In a car's brake caliper one ring must seal the piston and also pull it back after each stop. The piston is 53.9 mm in diameter in a 54 mm bore. The ring's groove in the bore is 60.4 mm in diameter and 4.3 mm wide; the corner of its wall nearest the pads is relieved, 0.6 mm wide and 0.8 mm deep. Glycol brake fluid at up to 100 bar comes from the closed end. When the pressure falls, the piston should return about 0.4 mm, and as the pads wear it must be able to creep forward 16 mm through the ring. 40,000 a year.

A plain square-cornered ring can do both jobs, because the groove's relief gives it somewhere to bend. Under pressure the ring grips the piston and leans into the relief; when the pressure falls it straightens and takes the piston back with it. When the pads have worn, the piston moves further than the ring can lean and slips through.

EPDM stands glycol brake fluid. The room between piston and groove floor is 3.25 mm, so the ring is 3.8 mm thick radially, a squeeze of about 15 per cent. That seals at rest and gives the grip.

It is 3 mm wide in a 4.3 mm groove and lies against the wall nearest the pads. The free 1.3 mm takes the squeezed rubber and lets fluid in behind it.

The ring is pressed and cured in a mould that parts at one flat face, which keeps the parting line off the middle of the sealing face.

The part in CadQuery (millimetres):

```python
"""Piston seal. Squeezed 15 per cent, against the front wall of its groove, the one nearest the pads.

z runs along the bore toward the pads; its zero is the wheel's mounting face, 88.7 mm beyond that wall.
"""

import cadquery as cq

GROOVE_W, GROOVES = 4.3, [(60.4, -93), (55.6, -92.4), (63.8, -85), (61.6, -81)]


def ring(r0, r1, z0, z1):
    return cq.Workplane("XY", origin=(0, 0, z0)).circle(r1).circle(r0).extrude(z1 - z0)


d, floor = GROOVES[0]

result = ring(d / 2 - 3.8, d / 2, floor + GROOVE_W - 3, floor + GROOVE_W)
```
